The supply cable of a small gripper plugs into a socket at the back of its housing. This piece holds the socket and covers the hole through which the leads come out. Datum: the housing's flat rear face and the centre of that hole.
- Housing: 37 mm wide; M2 threads 4.5 deep at x ±11.5.
- Hole: 10 mm, lined with a rubber grommet whose lip is 12 across and stands 1 mm proud.
- Socket: M8 x 1, four poles, 5 mm of thread behind its hexagon, which is 10 across flats. Four thin leads leave its rear.
- Load: cables plugged in and pulled by hand.
- The whole gripper may reach 24 mm behind this face; the socket itself takes 9 beyond its seat.
- Indoor use, 600 a year.

The socket takes 9 of the 24 mm, so the cover may be up to 15 thick; 7 is enough for the leads and the thread. Its rear is hollowed 2.5 deep over 16 x 18 mm. That clears the grommet's lip and gives the leads room behind the socket.

It leaves 4.5 mm of metal for the M8 thread, nearly all of the socket's 5 mm, so a hand pull on the cable goes into solid aluminium and on through two screws to the housing.

Those M2 screws stand outside the hollow, on full-thickness lands, and are countersunk so that they don't foul a spanner on the hexagon. An M2 x 10 reaches 3 mm into the housing.

The outline is 32.5 x 23 with a 0.8 mm chamfer round the front. I mill it from 6061-T6, because a moulding tool isn't worth it for 600 a year.

CAD program (CadQuery, mm):

```python
"""Socket cover."""

import cadquery as cq

CLEAR = {1.6: 1.8, 2: 2.2, 2.5: 2.7}
COUNTERSINK = {1.6: 3.5, 2: 4.4, 2.5: 5.5}
COVER_W = 32.5
COVER_H = 23
COVER_T = 7
COVER_R = 2
COVER_EDGE = 0.8
COVER_BOLT_X = 11.5
COVER_ROOM = (16, 18)
COVER_ROOM_R = 3.5
COVER_ROOM_H = 2.5


def rounded(length, width, radius, height):
    """A block on the XY plane with rounded upright edges."""
    return (
        cq.Workplane("XY")
        .box(length, width, height, centered=(True, True, False))
        .edges("|Z")
        .fillet(radius)
    )


cover = (
    rounded(COVER_W, COVER_H, COVER_R, COVER_T)
    .faces(">Z")
    .chamfer(COVER_EDGE)
    .cut(rounded(*COVER_ROOM, COVER_ROOM_R, COVER_ROOM_H))
    .faces(">Z")
    .workplane(origin=(0, 0, COVER_T))
    .hole(8)  # M8x1 for the panel socket
    .faces(">Z")
    .workplane(origin=(0, 0, COVER_T))
    .rarray(2 * COVER_BOLT_X, 1, 2, 1)
    .cskHole(CLEAR[2], COUNTERSINK[2], 90)
)

result = cover
```
